Design the soft body of a safety bumper for the ends of a rail cart. At docking speed, 50 mm/s, the cart may touch a person; a contact liner inside the bumper then stops it, at worst after another 25 mm.

Datum is the middle of the bumper on the steel end plate. There is room for 510 mm either way, 65 up and 55 down, and 140 ahead. The liner is 8 mm thick and lines the inside of the nose. A clamp bar, 860 x 40 x 5 mm, goes inside and is held by three M6 screws, at the middle and 240 mm to each side, on 12 mm sleeves 14 long. Four blocks of soft foam, each 200 mm long, are glued to the bar clear of the screws and reach up to the liner, so that a push on the nose squeezes the liner at once. The screws are tightened from the front. The liner's lead enters from the plate 460 mm from the middle, through a grommet 20 mm across.

Dust, wash water, knocks. 240 a year.

The section is the same all along, so it is extruded in a soft EPDM of 45 Shore A, which stands up to wash water, then cut to 1000 mm and drilled.

A D shape gives a flat back to clamp and a round nose that yields to a push from any angle. It is 100 mm high and 110 deep with 15 mm walls. From the inside of the liner, 87 mm out, to the clamp bar's face at 19 is 68 mm, which the foam fills. Soft foam stiffens steeply once it is squeezed by about 60%, so some 40 mm of crush are usable: the 25 needed to stop, and 15 for the push that trips the liner.

The back wall is 1 mm thicker than the sleeves are long, so the screws squeeze the rubber by that much and then pull up hard on steel. Sleeve holes are 11.5 mm, a light grip on 12. In the nose, three 20 mm holes let screw and key through. A 22 mm hole in the back clears the grommet. The force and the travel that trip the liner have to be measured on a sample.

CAD program (build123d, mm):

```python
"""Bumper."""

from build123d import *

BUMPER_L = 1000
BUMPER_TALL = 100
BUMPER_DEEP = 110
BUMPER_WALL = 15
BUMPER_BOLTS = (-240, 0, 240)
BUMPER_ACCESS = 20
BUMPER_LEAD = -460
BUMPER_LEAD_HOLE = 22
SLEEVE_HOLE = 11.5
BASE = (Align.CENTER, Align.CENTER, Align.MIN)
TOP = (Align.CENTER, Align.CENTER, Align.MAX)
NOSE_AT = BUMPER_DEEP - BUMPER_TALL / 2


def d_section(inset, plane=Plane.YZ, back=None):
    """The bumper's D, inset from its outside."""
    r, back = BUMPER_TALL / 2 - inset, inset if back is None else back
    with BuildSketch() as sketch:
        with BuildLine():
            Polyline((-r, NOSE_AT), (-r, back), (r, back), (r, NOSE_AT))
            ThreePointArc((r, NOSE_AT), (0, NOSE_AT + r), (-r, NOSE_AT))
        make_face()
    return plane * sketch.sketch


with BuildPart() as bumper:  # a soft compound, 45 Shore A
    extrude(d_section(0), BUMPER_L / 2, both=True)
    extrude(d_section(BUMPER_WALL), BUMPER_L / 2, both=True, mode=Mode.SUBTRACT)
    with Locations(*[(x, 0, NOSE_AT) for x in BUMPER_BOLTS]):
        Cylinder(BUMPER_ACCESS / 2, BUMPER_TALL, align=BASE, mode=Mode.SUBTRACT)
        Cylinder(SLEEVE_HOLE / 2, NOSE_AT, align=TOP, mode=Mode.SUBTRACT)
    with Locations((BUMPER_LEAD, 0)):
        Cylinder(BUMPER_LEAD_HOLE / 2, NOSE_AT, align=BASE, mode=Mode.SUBTRACT)

result = bumper.part
```
